Two of these carry the paddle roller of a pool skimmer, one on each cheek of its leaf basket. The datum is the cheek's top edge, under the shaft.

- Shaft: 5.96 mm journal, level, 6 mm above the datum, 60 rpm. A shoulder on it runs against the block's inner face.
- Room along the shaft: 8.3 mm, between that shoulder and a gear.
- Cheek: has a notch 10 mm wide and 1.5 deep under the shaft, and pilot holes for 2.9 mm screws 11.5 mm to each side of it.
- Load: 17 N from the gear in a jam, mostly level and across the shaft.
- Wetted by chlorinated water, without grease, and with grit about.
- The roller must come off with a screwdriver from above.
- 40,000 a year.

At 17 N the pressure on the bore is 17 / (6 x 7) = 0.4 MPa, and the journal slides at only 0.02 m/s. A plain acetal bore bears that easily with water as its only lubricant, so the block is its own bearing: one injection moulding, with a slide for the bore.

The bore is 6.15 mm, about 0.2 of play on the journal. It sits in a round head with 2.4 mm of wall, 7 mm wide, whose flat inner face takes the shaft's shoulder. The foot is 30 mm long and 3 thick, with two 3.3 mm holes for screws from above.

The gear pushes mostly sideways. A key under the foot, 9.7 mm wide and 1.2 deep, drops into the cheek's notch and takes that push, so the screws only hold the block down. The key stops short of the notch's bottom, and so the foot seats flat. The block is the same both ways round and fits either cheek.

CAD program (build123d, mm):

```python
"""Bearing block. A plain pillow block. Its foot lies on z = 0, and its key in a notch of the basket's cheek."""

import math
from build123d import *

WALL = 2.5
DRAFT = 1  # degrees on walls
RIB_DRAFT = 0.6  # degrees on ribs, bosses and bores
GAP = 0.3  # between mouldings that do not touch
ROLLER_Z = 103
CLEAR_D = 3.3
AXLE_D = 6
SLIP = 0.15  # play of a moulded bore on a shaft
BLOCK_W, BLOCK_PITCH, BLOCK_T, BLOCK_Z, BLOCK_KEY = 7, 23, 3, 97, (10, 1.5)


def lean(height, degrees=DRAFT):
    return abs(height) * math.tan(math.radians(degrees))


def block(x0, x1, y0, y1, z0, z1):
    return Solid.make_box(abs(x1 - x0), abs(y1 - y0), abs(z1 - z0), Plane((min(x0, x1), min(y0, y1), min(z0, z1))))


def pins(places, d, root, tip, draft=RIB_DRAFT):
    """Round bosses or holes along z: d across at the tip, and wider at the root by their draft."""
    planes = [Plane((x, y, root), x_dir=(1, 0, 0), z_dir=(0, 0, math.copysign(1, tip - root))) for x, y in places]
    if not draft:
        return [Solid.make_cylinder(d / 2, abs(tip - root), plane) for plane in planes]
    return [Solid.make_cone(d / 2 + lean(tip - root, draft), d / 2, abs(tip - root), plane) for plane in planes]


def drafted(face, root, tip, draft=DRAFT):
    """A flat outline extruded along z from root to tip, narrowing by the draft."""
    face = face.faces()[0].moved(Location((0, 0, root)))
    face = face if face.normal_at().Z * (tip - root) > 0 else -face
    if not draft:
        return Solid.extrude(face, (0, 0, tip - root))
    return Solid.extrude_taper(face, (0, 0, 1.1 * (tip - root)), draft).intersect(block(-400, 400, -400, 400, root, tip)).solids()[0]


def rectangle(x0, x1, y0, y1, radius=0.0):
    face = Face.make_rect(abs(x1 - x0), abs(y1 - y0), Plane(((x0 + x1) / 2, (y0 + y1) / 2, 0)))
    return face.fillet_2d(radius, face.vertices()) if radius else face


def rib(x0, x1, y0, y1, root, tip, draft=RIB_DRAFT):
    """A rib or pad along z with these sizes at its tip."""
    def outline(z, more):
        return rectangle(min(x0, x1) - more, max(x0, x1) + more, min(y0, y1) - more, max(y0, y1) + more).outer_wire().moved(Location((0, 0, z)))
    return Solid.make_loft([outline(root, lean(tip - root, draft)), outline(tip, 0)], ruled=True)


def rod(d, start, way, length):
    return Solid.make_cylinder(d / 2, length, Plane(start, z_dir=way))


def block_bore():
    """The roller's bearing, which a slide forms."""
    return rod(AXLE_D + SLIP, (-BLOCK_W / 2 - 1, 0, ROLLER_Z - BLOCK_Z), (1, 0, 0), BLOCK_W + 2)


half, high, r, (key, deep) = BLOCK_W / 2, ROLLER_Z - BLOCK_Z, AXLE_D / 2 + WALL, BLOCK_KEY
with BuildPart() as bearing:
    with BuildSketch(Plane.YZ):
        with Locations((0, high)):
            Circle(r)
        Polygon((-r - 0.2, 0), (r + 0.2, 0), (r, high), (-r, high), align=None)
        Rectangle(BLOCK_PITCH + BLOCK_W, BLOCK_T, align=(Align.CENTER, Align.MIN))
    extrude(amount=half, both=True)
    add(drafted(rectangle(-half, half, -BLOCK_PITCH / 2 - half, BLOCK_PITCH / 2 + half, 2), 0, high + r + 1, RIB_DRAFT), mode=Mode.INTERSECT)
    add(rib(0.2 - half, half - 0.2, SLIP - key / 2, key / 2 - SLIP, 1, GAP - deep, 3))
    add([block_bore(), *pins([(0, side * BLOCK_PITCH / 2) for side in (1, -1)], CLEAR_D, 0, BLOCK_T, 0)], mode=Mode.SUBTRACT)

result = bearing.part
```
